- The rotating half of a helicopter's swashplate: it turns with the mast at 1,300 rpm, tilts 8° and passes the tilt to the blades.
- Datum: the tilt centre on the mast's axis; heights are from there.
- Inside: a spherical bearing's outer ring, 30 mm across, from -5 to +5 mm.
- Outside: a thin ball bearing of 35 mm bore, from -14.5 to -7.5 mm, to be held against push and pull; it carries the fixed half.
- Four link balls with M3 screws, 90° apart at height 0. Their centres lie on a 36 mm radius, 6 mm out from their seats.
- Screw heads on the fixed half reach up to -5.35 mm.
- The 15 mm mast passes through.
- A stalled servo can put 140 N on a link. 100 a year.

Two bearings on one axis make this a turned part. I stack them: the spherical bearing in a 62 mm head, the ball bearing on a neck below. That keeps the head small enough to put the ball seats at 30 mm radius.

The spherical bearing is pressed into 29.97 mm down to a shoulder. The ball bearing rests under a 38 mm collar, and a snap ring in a groove holds it from below. The 27 mm bore clears the mast at full tilt.

The head is 9 mm thick. Its underside, at -4 mm, passes 1.35 mm over the fixed half's screws. After turning, four flats are milled for the balls and four scallops between them, which lighten it and leave 5 mm of wall round the pressed bearing.

140 N on an arm 17.7 mm wide gives only about 5 MPa, so the threads set the thickness. 7075-T6 suits those small M3 threads.

The model, in build123d:

```python
"""Turning ring."""

import functools
import math
from collections import namedtuple
from build123d import *

CUT = Mode.SUBTRACT
PITCH = {3: 0.5, 4: 0.7, 5: 0.8, 6: 1.0, 8: 1.25, 10: 1.5}
SNAP_RING = (33.7, 38.3, 1.5)  # SW35: groove, outside, width
BALL_STAND = 6
TURNING_R = 36
Bore = namedtuple("Bore", "kind d at along depth through")


def tap(d, at, along, depth, through=False):
    return Bore("tap", d, Vector(at), Vector(along), depth, through)


def pilot_of(bore):
    """Diameter and depth of the drilled hole under a thread or a reamed hole."""
    if bore.kind == "tap":
        return bore.d - PITCH[bore.d], bore.depth + 2 * PITCH[bore.d]
    if bore.kind == "ream":
        return bore.d - 0.2, bore.depth + 0.5
    return bore.d, bore.depth


def drilled(blank, bores):
    """The blank with its table of holes; blind holes end in the drill's point."""
    tools = []
    for bore in bores:
        plane = Plane(bore.at, z_dir=bore.along)
        tools.append(Solid.make_cylinder(bore.d / 2, bore.depth, plane))
        if bore.kind == "seat":
            tools.append(Solid.make_cone(bore.d / 2 + 0.3, bore.d / 2 - 0.3, 0.6, plane))
        elif not bore.through:
            d, depth = pilot_of(bore)
            tools.append(Solid.make_cylinder(d / 2, depth, plane))
            tools.append(Solid.make_cone(d / 2, 0, 0.3 * d, plane.offset(depth)))
    with BuildPart() as piece:
        add(blank)
        add(tools, mode=CUT)
    part = piece.part
    part.blank, part.bores = blank, bores
    return part


def turned(profile, axis=Axis.Z):
    """Revolves a profile of (diameter, position) corners."""
    corners = [Vector(d / 2, 0, s) if axis == Axis.Z else Vector(s, d / 2, 0) for d, s in profile]
    revolve(Face(Wire.make_polygon(corners)), axis)


def polar(radius, degrees, z=0):
    return Vector(radius * math.cos(math.radians(degrees)), radius * math.sin(math.radians(degrees)), z)


STAR_D, STAR_THICK = 62, 9
SWASH_BEARING_Z = -14.5
GROOVE = (SWASH_BEARING_Z - SNAP_RING[2] - 0.1, SWASH_BEARING_Z)
TURNING_RING_PROFILE = [(27, -18), (34.4, -18), (35, -17.7), (35, GROOVE[0]), *((SNAP_RING[0], z) for z in GROOVE), (35, GROOVE[1]), (35, -7.5), (38, -7.5),
                        (38, 5 - STAR_THICK), (STAR_D, 5 - STAR_THICK), (STAR_D, 5), (30.6, 5), (29.97, 4.7), (29.97, -5), (27, -5)]


@functools.cache
def make_turning_ring():
    reach = TURNING_R - BALL_STAND
    with BuildPart() as ring:
        turned(TURNING_RING_PROFILE)
        with PolarLocations(reach + 5, 4):
            Box(10, 30, 12, mode=CUT)
        with PolarLocations(38, 4, 45):
            Cylinder(18, 12, mode=CUT)
    return drilled(ring.part, [tap(3, polar(reach, a), polar(-1, a), 7) for a in range(0, 360, 90)])


result = make_turning_ring()
```
